This part keeps a robot's wrist level. It links a bracket at the elbow to the wrist housing, parallel to the upper arm.
- Pivot centres: 1,300 mm apart, axes parallel.
- The elbow pin enters from one side, the wrist pin from the other. Their boss faces are 80 mm apart across the part, and 5 mm must stay free at each.
- Each pivot has two tapered roller bearings, 40 x 68 x 19. Measured from the part's face next to the pin's boss, they lie at 12 to 31 and 35 to 54 mm. A 68 mm seal lies at 1 to 9, and a 68 mm cap at 62 to 70.
- Load: 12 kN, push or pull, reversing with every move.
- It rides far out on the arm, so weight counts.
- Dusty hall, grease in the pivots.
- 200 a year.

A long strut that reverses its load needs stiffness against buckling at low weight. I cast it in A356 as an I-section, 52 mm deep and 52 wide, with a 12 mm web and flanges of about 9. Four cross ribs tie the flanges together.

The section is about 1,360 mm², or 1,260 at a holding hole, so 12 kN gives 10 MPa at most. With ends free to turn every way it would buckle sideways first, near π² x 72,000 x 200,000 / 1,300² = 84 kN, seven times the load. The bearings keep the ends from turning sideways, so it bears more than that.

The eyes are 100 mm in diameter and 70 wide, which leaves 5 mm at each boss. Seats are bored 0.06 mm under the bearings' 68 mm, 31 mm deep from the pin's side and 35 from the other. A 4 mm shoulder between them parts the two cups.

The mould parts at mid-width, with 1.2° draft outside and 3° in the pockets. Three 8.5 mm holes in the web hold the casting for boring and painting.

The model, in build123d:

```python
"""Upper rod. x runs from the elbow's pivot to the wrist's; the elbow pin's boss faces z = 70, the wrist pin's z = 0."""

import math
from collections import namedtuple
from functools import cache
from build123d import *

def corners(x, y):
    return [(x, y), (-x, y), (-x, -y), (x, -y)]


LOWER_L, UPPER_L = 1200, 1300
WRIST_X = 240
DRAFT, BLEND, STOCK, LEAD = 1.2, 4, 3, 1  # foundry draft, fillet of cast corners, machining stock, lead-in chamfer
PRESS = 0.06
FIXTURE_D = 8.5  # holes by which castings are held on the table and hung for paint
Bearing = namedtuple("Bearing", "bore d width collar")
LINK_BEARING = Bearing(40, 68, 19, 52)
EYE_R = 50
SEAT_DEPTH = 31
SHORT_EYE = 70
OUTER_SEAT = SHORT_EYE - SEAT_DEPTH - 4  # depth of the seat under the end cover
SHOULDER_BORE = 60  # between the two bearings of an eye
FOOT_W = 640
FOOT_RELIEF = 8
TABLE_UNDER = 15
TABLE = [(-230, -305, 30), (115, -305, 30), (200, -120, 80), (255, -95, 30), (365, 0, 40), (365, 195, 40), (170, 195, 60), (110, 268, 30), (-120, 268, 40), (-275, 125, 40), (-275, -90, 60)]
LOWER_PARTING = 130
HEAD_R = 168
ROOT_R = 156
BRACKET_PARTING = 135
BRACKET_HOOD = [(-140, 135, 22), (-78, 190, 120), (76, 190, 40), (198, 263, 24), (198, 298, 40), (104, 378, 70), (-140, 378, 60), (-186, 312, 90), (-186, 185, 50)]
BOW = 138
LINK_DEPTH = 74
FLANGE_T = 10
WEB_T = 12
ROD_DEPTH, ROD_W, ROD_RIBS = 52, 52, (330, 560, 790, 1020)
ROD_FIXTURE = (130, 675, 1170)
HOUSING_R = 103
Gate = namedtuple("Gate", "x y parting angle width height")
GATES = {"base": Gate(FOOT_W / 2, 70, FOOT_RELIEF, 0, 70, 18), "turret": Gate(-60, TABLE[0][1], TABLE_UNDER, -90, 70, 22),
         "lower arm": Gate(LOWER_L + HEAD_R, 0, LOWER_PARTING, 0, 60, 26), "upper arm": Gate(-ROOT_R, 0, 0, 180, 50, 22), "bracket": Gate(20, BRACKET_HOOD[5][1], BRACKET_PARTING, 90, 60, 16),
         "link": Gate(LOWER_L / 2, BOW + LINK_DEPTH / 2, SHORT_EYE / 2, 90, 50, 14), "rod": Gate(ROD_RIBS[1], -ROD_DEPTH / 2, SHORT_EYE / 2, -90, 40, 14), "wrist": Gate(WRIST_X + HOUSING_R, -60, 0, 0, 40, 18)}
GATE_PAD = 0.5
UP, DOWN = Vector(0, 0, 1), Vector(0, 0, -1)


def outline(points):
    """A face through corners (x, y, radius)."""
    spots, ends = [Vector(p[0], p[1]) for p in points], []
    for k, here in enumerate(spots):
        radius = points[k][2] if len(points[k]) > 2 else 0
        back, on = (spots[k - 1] - here).normalized(), (spots[(k + 1) % len(spots)] - here).normalized()
        half = math.radians(back.get_angle(on)) / 2
        run = radius / math.tan(half)
        ends.append((here + back * run, here + (back + on).normalized() * (radius / math.sin(half) - radius), here + on * run))
    edges = []
    for k, (a, middle, b) in enumerate(ends):
        edges += [Edge.make_three_point_arc(a, middle, b)] if (a - b).length > 1e-6 else []
        edges += [Edge.make_line(b, c)] if (b - (c := ends[(k + 1) % len(ends)][0])).length > 1e-6 else []
    face = Face(Wire(edges))
    return face if face.normal_at().Z > 0 else -face


def oblong(width, height, radius=0, at=(0, 0)):
    return outline([(at[0] + x, at[1] + y, radius) for x, y in corners(width / 2, height / 2)])


def disc(radius, at=(0, 0)):
    return Face(Wire.make_circle(radius, Plane((*at, 0))))


def prism(face, z0, z1):
    return Solid.extrude(Pos(0, 0, z0) * face, (0, 0, z1 - z0))


def drafted(face, parting, end, edge=0, draft=DRAFT):
    """A face drawn from the parting to end, with draft and a rounded edge there."""
    solid = prism(face, parting, end)
    flanks = [f for f in solid.faces() if abs(f.normal_at().Z) < 0.5]
    solid = solid.draft(flanks, Plane((0, 0, parting), z_dir=(0, 0, end - parting)), draft)
    return solid.fillet(edge, [e for e in solid.edges() if abs(e.start_point().Z - end) + abs(e.position_at(0.5).Z - end) < 1e-3]) if edge else solid


def parted(face, low, parting, high, edge=0):
    """Drafted both ways from the parting."""
    return drafted(face, parting, low, edge) + drafted(face, parting, high, edge)


def turned(profile, at=(0, 0, 0), way=UP):
    """A profile of (radius, z) revolved about the line through at along way."""
    face = Face(Wire.make_polygon([(r, 0, z) for r, z in profile]))
    return Plane(at, z_dir=way) * Solid.revolve(face, 360, Axis.Z)


def bar(diameter, at, way, length):
    return Solid.make_cylinder(diameter / 2, length, Plane(at, z_dir=way))


def gate_frame(gate):
    return Pos(gate.x, gate.y, gate.parting) * Rot(0, 0, gate.angle)


def runner(gate, length=GATE_PAD):
    return gate_frame(gate) * prism(oblong(length + 5, gate.width, 0, ((length - 5) / 2, 0)), 0, gate.height)


def faced(at, way, diameter, stock=2 * STOCK):
    return bar(diameter, at, -Vector(way), stock)


def bored(at, way, diameter, depth, lead=LEAD):
    r = diameter / 2
    return turned([(0, 0), (r + lead, 0), (r, lead), (r, depth), (0, depth)], at, way) if lead else bar(diameter, at, way, depth)


def through(spots, way, diameter, depth, above=0):
    return [bar(diameter, Vector(at) - Vector(way) * above, way, depth + above) for at in spots]


def eye_seats(at, inner, outer, deep=OUTER_SEAT):
    """The two bearing seats of an eye between its faces z = inner and z = outer."""
    way = UP if outer > inner else DOWN
    return [faced((*at, inner), way, 2 * EYE_R + 16), faced((*at, outer), -way, 2 * EYE_R + 16), bored((*at, inner), way, LINK_BEARING.d - PRESS, SEAT_DEPTH),
            bored((*at, outer), -way, LINK_BEARING.d - PRESS, deep), bored((*at, inner), way, SHOULDER_BORE, abs(outer - inner), 0)]


TIP_AT = (UPPER_L, 0)


def bays(start, ribs, end, rib=22):
    stops = [start - rib / 2, *ribs, end + rib / 2]
    return [(a + rib / 2, b - rib / 2) for a, b in zip(stops, stops[1:])]


@cache
def rod_form():
    mid = SHORT_EYE / 2
    with BuildPart() as form:
        add(parted(oblong(UPPER_L, ROD_DEPTH, 0, (UPPER_L / 2, 0)), mid - ROD_W / 2, mid, mid + ROD_W / 2, 3))
        add([drafted(oblong(b - a, ROD_DEPTH - 2 * FLANGE_T + 2, 10, ((a + b) / 2, 0)), mid + way * ROD_W / 2, mid + way * WEB_T / 2, 4, draft=3) for a, b in bays(85, ROD_RIBS, UPPER_L - 85, 16) for way in (1, -1)], mode=Mode.SUBTRACT)
        add([parted(disc(EYE_R, at), -STOCK, mid, SHORT_EYE + STOCK) for at in ((0, 0), TIP_AT)])
        fillet(form.edges(Select.NEW), BLEND)
    return form.part


with BuildPart() as upper_rod:
    add([rod_form(), runner(GATES["rod"])])
    add(eye_seats((0, 0), SHORT_EYE, 0) + eye_seats(TIP_AT, 0, SHORT_EYE), mode=Mode.SUBTRACT)
    add(through([(x, 0, 0) for x in ROD_FIXTURE], UP, FIXTURE_D, SHORT_EYE), mode=Mode.SUBTRACT)

result = upper_rod.part
```
